- Cushions the base of the wearer's spine against the metal back of a walking exoskeleton.
- Lies on a flat aluminium sheet, 200 mm wide up to a height of +49 mm and 220 mm wide above, where its sides bend back.
- Heights, from the middle of the sheet's lower screw pattern: sheet's lower edge at −48 mm, corset's lower edge at +85 mm.
- Behind the pad the sheet has a window 160 mm wide, from −35 to +41 mm in height. A flat metal wall closes it, 3 mm behind the sheet's face.
- Four button-head screws stand out of the sheet at ±90 mm sideways and ±37.5 mm in height. Their heads are 9.5 mm across and 2.8 mm high.
- The padded corset above stands 11 mm in front of the sheet, and the wearer should feel no step.
- Load: up to 800 N when a helper pulls on both sides.
- Must come off for washing. 100 a year.

The wearer must feel neither screw heads nor the sheet's lower edge. A flat foam pad covered in cloth does both, laser cut because this number needs no die, and held by hook-and-loop so that it comes off.

It is 10 mm thick, within 1 mm of the corset's padding. At 216 mm wide it runs 8 mm past the sheet's sides over most of its height. It is 138 mm high: the top ends 3 mm below the corset, and the bottom runs 8 mm past the sheet's edge, so that edge can't dig in when the wearer sits.

Spread over the whole pad, 800 N would be about 27 kPa. But the pad overhangs the sheet and bridges its window, so the sheet bears only about 138 cm² of it. There the pressure is about 58 kPa, until the foam over the window has sunk 3 mm and meets the wall behind. The hook-and-loop goes on the sheet, round the window.

Four 11 mm holes go right through, round the screw heads. The heads lie more than 7 mm below the surface, and the pad sits flat on the sheet.

The part in CadQuery (millimetres):

```python
"""Sacral pad, drawn flat about its own middle, which lies 13 above the middle of the screw pattern. Y is up, and z = 0 is the wearer's side."""

import cadquery as cq

PELVIS_Z = 970
BACK_SCREWS = [(x, z) for x in (-90, 90) for z in (-37.5, 37.5)]
SACRAL_PAD, SACRAL_PAD_Z = (216, 138, 10), 983  # runs on past the sheet's lower edge


def make_pad(length, width, thickness, heads=()):
    """heads: where screw heads lie sunk in it."""
    pad = cq.Workplane("XY").box(length, width, thickness, centered=(True, True, False)).edges("|Z").fillet(3)
    if heads:
        pad = pad.cut(cq.Workplane("XY").pushPoints(heads).circle(11 / 2).extrude(thickness))
    return pad


result = make_pad(*SACRAL_PAD, [(x, PELVIS_Z + z - SACRAL_PAD_Z) for x, z in BACK_SCREWS])
```
